Batteries of 16 kg, 128 mm wide, slide into a drone's rack side by side at 140 mm pitch. This part lies on the 3 mm sheet floor between two of them, or outside the last one, guides them and stiffens the floor. Along its length, from the middle, the back wall's inner face is at +210 mm and the open front at −210 mm. M5 screws come up through the floor at ±110 and −198 mm, and another comes through the back wall 10 mm above the floor. On four of every six, a hanging rod with an M5 stud takes the front's weight at −198 mm from above. One of the six carries M6 antennas from below at ±182 mm. A landing puts 392 N on each. Sagging must stay under 1.5 mm, or the battery strains its plug. Quantity: 240 a year.

Sag decides the section. Between the rod and the back wall the rail spans 408 mm, and 392 N spread along it bends a bar 10 mm wide and 20 mm high by about 0.75 mm. The same bar laid flat would sag 3 mm.

So it stands on edge: 6061 flat bar, 20 × 10 mm, sawn to 420 mm. Ten millimetres of width leaves a 130 mm bay, 1 mm of play on each side of a battery.

The upright threads go straight through the height: M5 at ±110 and −198 mm, M6 at ±182 mm. At −198 mm the floor's screw and the rod's stud share one hole from opposite ends. The weakest place is the hole at 110 mm, at about 44 MPa. The back end has an M5 thread 15 mm deep, at half height.

I drill every rail alike, antennas or not, so any rail fits any place.

The part in CadQuery (millimetres):

```python
"""Floor rail."""

from math import radians, tan
import cadquery as cq

PITCH = {3: 0.5, 4: 0.7, 5: 0.8, 6: 1, 8: 1.25, 10: 1.5, 12: 1.75}
CORE = {3: 2.5, 4: 3.3, 5: 4.2, 6: 5, 8: 6.8}              # tap drills
RACK_Y = 210
RAIL_W = 10
RAIL_H = 20
RAIL_SCREW_Y = 110
ANTENNA_Y = 182
FLOOR_HANGER_Y = -198


def tapped(y, d, depth):
    """Blind threads, drilled three pitches deeper than they are tapped."""
    core = CORE[d]
    drill_depth = depth + 3 * PITCH[d]
    point = core / 2 / tan(radians(59))
    return (
        cq.Workplane("XY", origin=(0, y, 0))
        .polyline([
            (0, 0),
            (d / 2, 0),
            (d / 2, -depth),
            (core / 2, -depth),
            (core / 2, -drill_depth),
            (0, -drill_depth - point),
        ])
        .close()
        .revolve(360, (0, 0, 0), (0, 1, 0))
    )


RAIL_TAPS = ((RAIL_SCREW_Y, 5), (-RAIL_SCREW_Y, 5), (FLOOR_HANGER_Y, 5), (ANTENNA_Y, 6), (-ANTENNA_Y, 6))
END_TAP = 15


def make_floor_rail():
    part = cq.Workplane("XY").box(RAIL_W, 2 * RACK_Y, RAIL_H)
    for y, d in RAIL_TAPS:
        part = part.faces(">Z").workplane(origin=(0, y, 0)).hole(d)
    return part.cut(tapped(RACK_Y, 5, END_TAP))


result = make_floor_rail()
```
